The electrics on the front of a picker's pedestal need a cover that also serves as the operating panel. Heights are from the pedestal's underside, x from its turning axis. A chassis plate lies on the pedestal's front from x = −35 to 65, at heights of 80 to 282 mm; its tallest item, a mains plug at x = 8 to 38 and height 263 to 277, stands 23.5 mm out. M4 threads wait at height 381 (x = −33, −19, 48) and 65 (x = −22, 24). The panel carries a rocker switch (22 × 28 mm opening, 20 mm deep), a 16 mm push button, a 50 mm fan 10 mm thick with M3 holes 40 mm apart, and a 36 mm buzzer with two M3 holes 49.5 mm apart on a diagonal. Two M16 cable glands and an earth screw are also needed. There is 230 V inside, so the roof mustn't admit a 1 mm probe. The hall is dusty and oily, and 400 covers a year are wanted.

I fold the cover from one blank of 1.2 mm DC01, which needs no tooling of its own. It is 108 mm wide, 298 mm high and 40 mm deep. The depth follows from the fan, which hangs in front of the mains plug: 40 − 1.2 − 10 − 23.5 leaves 5.3 mm. The fan's lower right screw points at the plug and comes closer: with its head on the panel, an M3 × 16 would end only 40 − 16 − 23.5 = 0.5 mm short of it, which the folds' tolerance can use up. The frame of the fan's filter puts 2 mm under the head, so the screw ends 14 mm behind the panel's front, just past its nut (1.2 + 10 + 2.4 = 13.6), which leaves 2.5 mm.

Roof and floor fold back from the front and lie over the edges of the sides. The seams are 0.5 mm wide, so powder covers both edges, yet no 1 mm probe enters along them. The roof's rear corners alone would miss this: where the roof curves up into its tab, the seam opens to 2.9 mm at the pedestal, and a 1.1 mm probe would pass. So the last 3 mm of the roof's seam on each side are welded shut and ground flush before coating. At the back, roof and floor turn outward into 15 mm tabs for the five M4 screws, which can thus be reached from the front.

The fan breathes through slots 3.5 mm high. Left open, they would let the hall's dust and oil be drawn in over the 230 V parts, so a filter mat lies over them on the outside. Its bought frame, 2 mm thick at the corners, is held under the heads of the fan's screws. The frame's lid snaps off, because a clogged mat starves the fan and has to be changed. Rocker and buzzer sit above the fan, and the button beside it. One gland leaves through the floor and one through the right side, which also has the earth screw's hole. Round that hole a 12 mm disc on the inside is masked from the powder, or the earth lead would have no sure contact; once the lead is bolted on, grease keeps the bare steel from rusting. Cut edges are brushed to a 0.3 mm radius before coating, because powder thins on sharp ones.

CAD program (FreeCAD, mm):

```python
"""Control box."""

import math
import FreeCAD as App
import Part
from FreeCAD import Vector

X, Y, Z = Vector(1, 0, 0), Vector(0, 1, 0), Vector(0, 0, 1)
CLEAR = {3: 3.4, 4: 4.5, 5: 5.5, 6: 6.6, 8: 9, 12: 12.5, 16: 17}
brushed_r = 0.3  # cut edges, rounded before coating
column_y = (-52, 58)
box_x = 15
box_t, box_w, box_depth, box_z, box_r, box_tab = 1.2, 108, 40, (74, 372), 5, 15
box_front = column_y[0] - box_depth
box_screws = [*((x, box_z[1] + 9) for x in (-33, -19, 48)), *((x, box_z[0] - 9) for x in (-22, 24))]
box_seam, box_relief = 0.5, 0.6  # room for the powder on both edges; welds, not drawn here, shut the roof's rear corners, so it lets no 1 mm probe in, IEC 60204-1
rocker_at, rocker_cutout = (-6, 338), (22, 28)
button_at, button_hole = (42, 290), 16.2
fan_at, fan_grid, grille_d, grille_pitch, grille_slot = (-4, 290), 40, 52, 7.5, 3.5  # a filter goes over the slots, under the screws' heads
fan_holes = [(x, y) for x in (-fan_grid / 2, fan_grid / 2) for y in (-fan_grid / 2, fan_grid / 2)]
buzzer_at, buzzer_holes = (39, 339), [(-17.5, 17.5), (17.5, -17.5)]
press_gland, pendant_gland = (55, -73), (-72, 96)  # (x, y) in the floor, (y, z) in the right side
box_earth = (-66, 300)  # (y, z) in the right side; inside, a 12 mm disc round it is masked from the powder


def block(xs, ys, zs):
    return Part.makeBox(*(max(s) - min(s) for s in (xs, ys, zs)), Vector(min(xs), min(ys), min(zs)))


def about(size, middle=0):
    return middle - size / 2, middle + size / 2


def drill(spots, way, d, depth):
    return [Part.makeCylinder(d / 2, depth, Vector(*at), way) for at in spots]


def polygon(points, radii):
    """A face of one outline with square corners, each rounded if its radius is not 0."""
    bends = []
    for i, (p, r) in enumerate(zip(points, radii)):
        a = (p - points[i - 1]).normalize()
        b = (points[(i + 1) % len(points)] - p).normalize()
        bends.append((p - a * r, p - (a - b) * (r * (1 - math.sqrt(0.5))), p + b * r))
    edges = []
    for i, (start, middle, end) in enumerate(bends):
        if radii[i]:
            edges.append(Part.Arc(start, middle, end).toShape())
        edges.append(Part.LineSegment(end, bends[(i + 1) % len(bends)][0]).toShape())
    return Part.Face(Part.Wire(edges))


def folded(points, t, r, width):
    """Sheet of thickness t bent square along a middle line with inside radius r, extruded by the vector width."""
    points = [Vector(*p) for p in points]
    axis = Vector(width).normalize()
    ways = [(b - a).normalize() for a, b in zip(points, points[1:])]
    normals = [axis.cross(way) for way in ways]
    offsets = [normals[0], *(m + n for m, n in zip(normals, normals[1:])), normals[-1]]
    left = [p + o * (t / 2) for p, o in zip(points, offsets)]
    right = [p - o * (t / 2) for p, o in zip(points, offsets)]
    left_r, right_r = (r, r + t) if ways[1].dot(normals[0]) > 0 else (r + t, r)
    bends = len(points) - 2
    radii = [0, *[left_r] * bends, 0, 0, *[right_r] * bends, 0]
    return polygon([*left, *right[::-1]], radii).extrude(width)


def slot(x, z, length, height):
    """A cutter for a slot with round ends in the front."""
    r = height / 2
    u = length / 2 - r

    def at(dx, dz):
        return Vector(x + dx, box_front, z + dz)

    outline = Part.Wire([
        Part.LineSegment(at(-u, r), at(u, r)).toShape(),
        Part.Arc(at(u, r), at(u + r, 0), at(u, -r)).toShape(),
        Part.LineSegment(at(u, -r), at(-u, -r)).toShape(),
        Part.Arc(at(-u, -r), at(-u - r, 0), at(-u, r)).toShape(),
    ])
    return Part.Face(outline).extrude(Y * box_t)


def round_cut_edges(sheet, t, r):
    """Rounds the outline and the slots of sheet t thick on both sides. Corner reliefs, and holes that take a part, stay square."""
    sides = [face for face in sheet.Faces if face.Area > t * sum(e.Length for e in face.Edges) / 2]
    outlines = [face.OuterWire for face in sides]
    slots = [wire for face in sides for wire in face.Wires
             if not wire.isSame(face.OuterWire) and len({type(e.Curve) for e in wire.Edges}) > 1]
    rims = [e for wire in [*outlines, *slots] for e in wire.Edges]
    return sheet.makeFillet(r, [e for e in rims if e.Length > t and sum(e.isSame(other) for other in rims) == 1])


t, (z0, z1) = box_t, box_z
y, back, (x0, x1) = box_front + t / 2, column_y[0], about(box_w - t, box_x)
flat, ear = box_w - 2 * (box_r + t + box_relief), box_front + t + box_seam

low = z0 + t + box_seam
box = folded([(x0, back, low), (x0, y, low), (x1, y, low), (x1, back, low)], t, box_r, Z * (z1 - z0 - 2 * (t + box_seam)))
for z, out in ((z0, -1), (z1, 1)):  # roof and floor lie over the sides' edges
    level = z - out * t / 2
    box = box.cut(block(about(flat + 2 * box_relief, box_x), (box_front, back), (z, z - out * 3)))
    left = box_x - flat / 2
    front_fold = folded([(left, y, z - out * 10), (left, y, level), (left, y + 10, level)], t, t, X * flat)
    left = box_x - box_w / 2
    back_fold = folded([(left, box_front + box_r + t, level), (left, back - t / 2, level), (left, back - t / 2, z + out * box_tab)],
                       t, t, X * box_w)
    right = box_x + box_w / 2
    plate = polygon([Vector(left, box_front, z), Vector(right, box_front, z),
                     Vector(right, box_front + 20, z), Vector(left, box_front + 20, z)],
                    [box_r + t, box_r + t, 0, 0]).extrude(Z * (-out * t))
    plate = plate.cut(block(about(box_w, box_x), (box_front, ear), (z, z - out * t)))
    plate = plate.cut(block(about(flat + 2 * box_relief, box_x), (box_front, box_front + 3), (z, z - out * t)))
    box = box.fuse(front_fold).removeSplitter()
    box = box.fuse(back_fold).removeSplitter()
    box = box.fuse(plate).removeSplitter()

cuts = [block(about(rocker_cutout[0] + 0.2, rocker_at[0]), (box_front, box_front + t), about(rocker_cutout[1] + 0.2, rocker_at[1]))]
cuts += drill([(button_at[0], box_front, button_at[1])], Y, button_hole, t)
cuts += drill([(buzzer_at[0], box_front, buzzer_at[1])], Y, 5, t)
cuts += drill([(buzzer_at[0] + dx, box_front, buzzer_at[1] + dz) for dx, dz in buzzer_holes], Y, CLEAR[3], t)
cuts += drill([(fan_at[0] + dx, box_front, fan_at[1] + dz) for dx, dz in fan_holes], Y, CLEAR[3], t)
for row, count in zip(range(-3, 4), (1, 2, 3, 2, 3, 2, 1)):
    chord = 2 * math.sqrt((grille_d / 2) ** 2 - (row * grille_pitch) ** 2)
    for i in range(count):
        cuts.append(slot(fan_at[0] + (i - (count - 1) / 2) * chord / count, fan_at[1] + row * grille_pitch,
                         chord / count - 2, grille_slot))
cuts += drill([(x, back, z) for x, z in box_screws], -Y, CLEAR[4], t)
cuts += drill([(*press_gland, z0)], Z, 16.2, t)
cuts += drill([(box_x + box_w / 2, *pendant_gland)], -X, 16.2, t)
cuts += drill([(box_x + box_w / 2, *box_earth)], -X, CLEAR[4], t)
box = box.cut(cuts)

result = round_cut_edges(box, t, brushed_r)
Part.show(result)
```
